Mains cores of 10 mm² end in ring lugs and must pass 40 A each into the circuit board of a wall-mounted car charger. Every one of the four line ends needs a terminal.

- Board: 1.6 mm thick, heavy copper on both faces. Four 3.6 mm plated holes at x ±4, y ±7.75 mm from the terminal's centre.
- Behind the board, 8 mm from its rear face, lies earthed metal. Keep at least 3 mm of air to it.
- Lug: for M5, 1.2 mm thick, laid on from the front and tightened there with one tool. The board's rear can't be reached.
- The next line's terminal stands 21 mm away in x. Keep at least 3 mm between them.
- Load: the tightening torque. A clamp elsewhere takes any tug on the cable.
- Sealed case outdoors, -30 to 50 °C.
- 80,000 a year.

At 80,000 a year a progressive die pays, so the terminal is a bridge stamped from 1.5 mm brass and tinned for soldering. It is 17 x 14 mm and stands 10 mm high.

Four pins of 3 x 1.5 mm carry the current: 40 / (4 x 4.5) = 2.2 A/mm² if they share it evenly. Their diagonal is 3.35 mm, so they enter the 3.6 mm holes. They stand 8.7 mm from the centre and pass the tightening torque to the board. At 3.5 mm long they come 1.9 mm through it, which leaves 6.1 mm to the earthed metal.

A 5 mm hole in the top takes a self-clinching M5 stud. It can't turn, so nobody has to hold it from behind. The hole's edge stays 3 mm from the bends, where the metal is flat.

The 14 mm width leaves 21 - 14 = 7 mm to the next line.

The part in CadQuery (millimetres):

```python
"""Terminal."""

import cadquery as cq

SHEET, BEND_R = 1.5, 1.5  # thickness, inside radius of the bends
TERMINAL_W = 14
TERMINAL_L = 17
TERMINAL_H = 10
PIN_W = 3
PIN_L = 3.5
STUD_HOLE = 5  # for a self-clinching stud M5

y, under = TERMINAL_L / 2 - SHEET, TERMINAL_H - SHEET

inside = (
    cq.Workplane("XY")
    .box(TERMINAL_W, 2 * y, under, centered=(True, True, False))
    .edges("|X and >Z")
    .fillet(BEND_R)
)
pins = (
    cq.Workplane("XY")
    .rarray(TERMINAL_W - 2 * PIN_W, TERMINAL_L - SHEET, 2, 2)
    .rect(PIN_W, SHEET)
    .extrude(-PIN_L)
)
terminal = (
    cq.Workplane("XY")
    .box(TERMINAL_W, TERMINAL_L, TERMINAL_H, centered=(True, True, False))
    .edges("|X and >Z")
    .fillet(BEND_R + SHEET)
    .cut(inside)
    .union(pins)
    .faces(">Z")
    .workplane(origin=(0, 0, 0))
    .hole(STUD_HOLE)
)

result = terminal
```
